- Six of these pull a flameproof motor's aluminium casing together from the rear.
- Datum: the face under the head.
- The casing parts measure 255 mm together, with 6.6 mm holes. Beyond them is an M6 thread in cast aluminium, to be engaged 10 mm.
- Room for the head: 11 mm across; the tool comes straight from behind.
- An explosion inside pulls 2.35 kN on the most loaded screw, and the joint must not open.
- Assembled at 20 °C; the casing runs up to 80 K warmer and can stand at -20 °C.
- Washed down in service, painted over with the casing.
- 9,000 a year.

Catalogue M6 cap screws stop far short of 265 mm, and 9,000 a year is enough to head our own. The 23MnB4 wire is headed, thread rolled, then hardened to class 8.8.

The shank is 5.4 mm, close to the diameter from which an M6 thread is rolled, so wire and shank are one size. It is also softer than a full 6 mm shank, which matters because aluminium outgrows steel. At 80 K that adds at most 12e-6 x 80 x 205,000 = 197 MPa, or 4.5 kN.

Tightened to 6 kN, the thread's 20.1 mm² sees 300 MPa cold and about 525 MPa hot, under the 640 MPa yield. At -20 °C some 3.7 kN is left, still above 2.35 kN.

The head follows the standard M6 cap screw, 10 mm across with a 5 mm hexagon, so ordinary keys fit. The thread is 20 mm long, twice what is engaged.

A sharp corner under the head would be the first place to crack, as the pull swings between 6 and 10.5 kN with each warm-up. It has a 0.4 mm radius, which makes 6.2 mm across and so enters the 6.6 mm hole. A square end, 6 mm across, would not find its thread 255 mm down, so a 0.7 mm chamfer takes it to 4.6 mm, below the thread's 4.8 mm root. The chamfer counts in the 10 mm engaged, as it does in any screw's length, and leaves 9.3 mm of full thread, 1.5 diameters.

CAD program (OpenSCAD, mm):

```openscad
// Tie screw.

$fn = 96;
eps = 0.01;

EDGE = 0.5;
HOUSING_L = 235;
TIE_DEPTH = 10;
SHIELD_T = 10;
REAR_FLANGE_T = 10;

TIE_L = HOUSING_L + SHIELD_T + TIE_DEPTH + REAR_FLANGE_T;
TIE_SHANK_D = 5.4;
TIE_THREAD_L = 20;
TIE_SOCKET_DEPTH = 3.3;
TIE_HEAD_R = 0.4;    // the radius under the head
TIE_POINT = 0.7;     // the chamfer that finds the thread
length = TIE_L;

// ISO 4762, M6
thread_d = 6;
head = 10;
head_h = 6;
key = 5;

// The section of the screw, to be revolved about z.
module half_section() {
    polygon(concat(
        [
            [0, head_h],
            [head / 2 - EDGE, head_h],
            [head / 2, head_h - EDGE],
            [head / 2, 0]
        ],
        [for (a = [90 : 5 : 180])
            [TIE_SHANK_D / 2 + TIE_HEAD_R * (1 + cos(a)), TIE_HEAD_R * (sin(a) - 1)]],
        [
            [TIE_SHANK_D / 2, TIE_THREAD_L - length],
            [thread_d / 2, TIE_THREAD_L - length],
            [thread_d / 2, TIE_POINT - length],
            [thread_d / 2 - TIE_POINT, -length],
            [0, -length]
        ]
    ));
}

module screw() {
    difference() {
        rotate_extrude() half_section();
        // hexagon socket, key across the flats
        translate([0, 0, head_h - TIE_SOCKET_DEPTH])
            cylinder(r = key / 2 / cos(30), h = TIE_SOCKET_DEPTH + eps, $fn = 6);
    }
}

screw();
```
